Design the watertight body of a 54 kg sewer milling robot, 40 a year; it should weigh 10 kg or more, since its mass keeps the long front arm from tipping the machine. From the front axle's middle at floor level (x across, y rearward, z up), 42 mm axle housings with four M4 screws on a 54 mm circle seat at x ±65, y 0 and 388, z 70; the arm's flange (94 mm pilot at z 75, M8 at x ±57.5, z 32 and 108) closes y −54, a rear cap (M6 at x ±58, same heights) closes y 430, and screwed covers close z 18 and 122. Motors and a circuit board hang from M4 screws at z 106, x ±47.7, y 230, 294, 320, 334 and 348, while a 62 mm square cylinder hangs from the top cover at y 158. Each side also takes two M6 lifting studs (y 120 and 253, z 109.5) and, for the drive chain inside it, two countersunk M6 guide screws (y 42 and 346, z 38) and two countersunk M6 inspection plugs (y 197, z 48 and y 277, z 69); guide screws and plugs pass through the wall and seal by an O-ring under the head.

Weight is wanted here, so I use 304 stainless steel, which also stands sewage once passivated. The hull comes to about 11 kg. At 40 a year I mill it from one block, with a set-up for each side; there are no welds to distort the axle bores or leak.

The sides are 12 mm thick, enough for blind M4 threads round each axle housing, and the end walls are 10 mm. The main pocket opens downward, with 11 mm corners for a long cutter. It stops at z 106 and leaves a 16 mm ledge round two hatches 86 mm wide. That ledge takes the top cover's screws from above and the hanging parts' screws from below, all in blind holes, so none of these threads opens a path for water. The 62 mm cylinder passes the rear hatch.

Grooves 2.7 wide and 1.5 deep squeeze a 2 mm cord by a quarter. Each axle bore has a shallow recess for its own O-ring.

CAD program (CadQuery, mm):

```python
"""Hull."""

import math
import cadquery as cq

RIGHT, LEFT, BACK, FRONT, UP, DOWN = (1, 0, 0), (-1, 0, 0), (0, 1, 0), (0, -1, 0), (0, 0, 1), (0, 0, -1)
SIDES = (-1, 1)
WHEEL_D, WHEELBASE = 140, 388
AXLE_Z, ROLL_Z = WHEEL_D / 2, 75
PITCH = {2: 0.4, 3: 0.5, 4: 0.7, 5: 0.8, 6: 1, 8: 1.25, 12: 1.5, 14: 2, 20: 1.5}
TAP_DRILL = {2: 1.6, 3: 2.5, 4: 3.3, 5: 4.2, 6: 5, 8: 6.8, 12: 10.5, 14: 12, 20: 18.5}
CLEARANCE = {2: 2.4, 3: 3.4, 4: 4.5, 5: 5.5, 6: 6.6, 8: 9}
DRILL_POINT = 0.18  # height of a 140 degree point, in diameters
GROOVE = {1.5: (2.1, 1.1), 2: (2.7, 1.5)}  # O-ring cord: width and depth of its groove


def circle_of(count, radius, start=0):
    turns = [math.radians(start + 360 * k / count) for k in range(count)]
    return [(radius * math.cos(a), radius * math.sin(a)) for a in turns]


def slab(x0, x1, y0, y1, z0, z1, corner=0, upright="|Z"):
    """A block between two corners, its edges along one axis rounded."""
    block = cq.Workplane("XY", origin=(x0, y0, z0)).box(x1 - x0, y1 - y0, z1 - z0, centered=False)
    return block.edges(upright).fillet(corner) if corner else block


def bores(points, out, *steps):
    """Stepped holes: (diameter, depth) from the face inward, the last closed on the axis."""
    wall = [(d / 2, -depth) for d, depth in steps]
    section = [(0, wall[0][1]), *wall, *([(0, wall[-1][1])] if wall[-1][0] else [])]
    tool = cq.Workplane("XZ").polyline(section).close().revolve(360, (0, 0, 0), (0, 1, 0)).val()
    return cq.Compound.makeCompound([tool.moved(cq.Location(cq.Plane(origin=p, normal=out))) for p in points])


def tapped(points, out, d, grip):
    """A blind thread for a screw that enters by grip."""
    depth, core = round(grip + 1.55 * PITCH[d], 1), TAP_DRILL[d]
    bottom = round(depth + 1.6 * PITCH[d], 1)
    return bores(points, out, (d, 0), (d, depth), (core, depth), (core, bottom), (0, bottom + DRILL_POINT * core))


def countersunk(points, out, d, depth):
    """For ISO 10642 heads."""
    return bores(points, out, (2.24 * d, 0), (CLEARANCE[d], (2.24 * d - CLEARANCE[d]) / 2), (CLEARANCE[d], depth))


def seal_groove(path, cord, face, inward):
    """An O-ring groove along a closed path; inward is +1 or -1 along z."""
    width, depth = GROOVE[cord]
    x0, x1, y0, y1, corner = path
    z0, z1 = sorted((face, face + depth * inward))
    w = width / 2
    outer = slab(x0 - w, x1 + w, y0 - w, y1 + w, z0, z1, corner + w)
    return outer.cut(slab(x0 + w, x1 - w, y0 + w, y1 - w, z0, z1, corner - w))


HULL_X, HULL_FRONT, HULL_REAR, HULL_BOTTOM, HULL_TOP = 65, -54, 430, 18, 122
HULL_INSIDE, HULL_END_WALL, LEDGE_Z, HATCH_X = 53, 10, 106, 43
SEAM_Y = 116  # between front cover and lid
FLANGE_BOSS_D = 94
BELLY_SEAL = (-55.7, 55.7, HULL_FRONT + 7, HULL_REAR - 7, 14)
LID_SEAL = (-46.5, 46.5, SEAM_Y + 6, 414, 12)
SEAL_X = 50.3  # where hull, cover and flange meet
COVER_SEAL = (-SEAL_X, SEAL_X, HULL_FRONT - 20, SEAM_Y - 5, 12)  # runs out through the front
BELLY_SCREWS = [(s * 60.5, -28 + 54 * k, HULL_BOTTOM) for s in SIDES for k in range(9)]
LID_SCREWS = [(s * 52, 132 + 57 * k, HULL_TOP) for s in SIDES for k in range(6)]
COVER_SCREWS = [(s * 56, y, HULL_TOP) for s in SIDES for y in (-3, 90)]
FLANGE_SCREWS = [(s * 57.5, HULL_FRONT, z) for s in SIDES for z in (32, 108)]
CAP_SCREWS = [(s * 58, HULL_REAR, z) for s in SIDES for z in (32, 108)]
STUDS = [(y, 109.5) for y in (120, 253)]
STUD_GRIP = 9.5
SIDE_PLUGS = [(197, 48), (277, 69)]  # the chain is looked at and oiled through them
GUIDE_Z, GUIDE_INSET = 38, 42  # the chain guide's screws, each so far from its axle
GUIDE_SCREWS = [(y, GUIDE_Z) for y in (GUIDE_INSET, WHEELBASE - GUIDE_INSET)]
FOOT_X = 47.7
DRIVE_SCREWS = [(s * FOOT_X, y, LEDGE_Z) for s in SIDES for y in (320, 334, 348)]
DRIVE_GRIP = 6.5
BODY_BOARD_Y = 262
RAIL_SCREWS = [(s * FOOT_X, BODY_BOARD_Y + v, LEDGE_Z) for s in SIDES for v in (-32, 32)]
HOUSING_D, HOUSING_SCREWS = 42, circle_of(4, 27, 45)

hull = (
    slab(-HULL_X, HULL_X, HULL_FRONT, HULL_REAR, HULL_BOTTOM, HULL_TOP)
    .cut(slab(-HULL_INSIDE, HULL_INSIDE, HULL_FRONT + HULL_END_WALL, HULL_REAR - HULL_END_WALL, HULL_BOTTOM, LEDGE_Z, 11))
    .cut(slab(-HATCH_X, HATCH_X, HULL_FRONT - 10, SEAM_Y - 9, LEDGE_Z, HULL_TOP, 9))  # roll motor's hatch
    .cut(slab(-HATCH_X, HATCH_X, SEAM_Y + 10, 410, LEDGE_Z, HULL_TOP, 9))  # brace and board hatch
    .cut(slab(-HATCH_X, HATCH_X, HULL_FRONT, HULL_FRONT + 18, ROLL_Z, HULL_TOP))
    .cut(bores([(0, HULL_FRONT, ROLL_Z)], FRONT, (FLANGE_BOSS_D + 0.1, 0), (FLANGE_BOSS_D + 0.1, 18)))  # pilot of the flange
    .cut(slab(-40, 40, HULL_REAR - HULL_END_WALL, HULL_REAR, 25, 100, 9, "|Y"))  # behind the rear cap
    .cut(seal_groove(BELLY_SEAL, 2, HULL_BOTTOM, 1))
    .cut(seal_groove(LID_SEAL, 2, HULL_TOP, -1))
    .cut(seal_groove(COVER_SEAL, 2, HULL_TOP, -1))
)

for side, out in zip(SIDES, (LEFT, RIGHT)):
    axles = [(side * HULL_X, y, AXLE_Z) for y in (0, WHEELBASE)]
    hull = (
        hull.cut(bores(axles, out, (46.2, 0), (46.2, GROOVE[1.5][1]), (HOUSING_D, GROOVE[1.5][1]), (HOUSING_D, HULL_X - HULL_INSIDE)))
        .cut(tapped([(x, y + u, z + v) for x, y, z in axles for u, v in HOUSING_SCREWS], out, 4, 6))
        .cut(tapped([(side * HULL_X, y, z) for y, z in STUDS], out, 6, STUD_GRIP))
        .cut(bores([(side * HULL_X, y, z) for y, z in SIDE_PLUGS], out, (2.24 * 6, 0), (6, 0.62 * 6), (6, HULL_X - HULL_INSIDE)))  # M6
        .cut(countersunk([(side * HULL_X, y, z) for y, z in GUIDE_SCREWS], out, 6, HULL_X - HULL_INSIDE))
    )

hull = (
    hull.cut(tapped(BELLY_SCREWS, DOWN, 4, 6))
    .cut(tapped(LID_SCREWS, UP, 4, 8))
    .cut(tapped(COVER_SCREWS, UP, 4, 7.5))
    .cut(tapped(DRIVE_SCREWS + RAIL_SCREWS, DOWN, 4, DRIVE_GRIP))
    .cut(tapped(FLANGE_SCREWS, FRONT, 8, 11))
    .cut(tapped(CAP_SCREWS, BACK, 6, 9))
)

result = hull
```
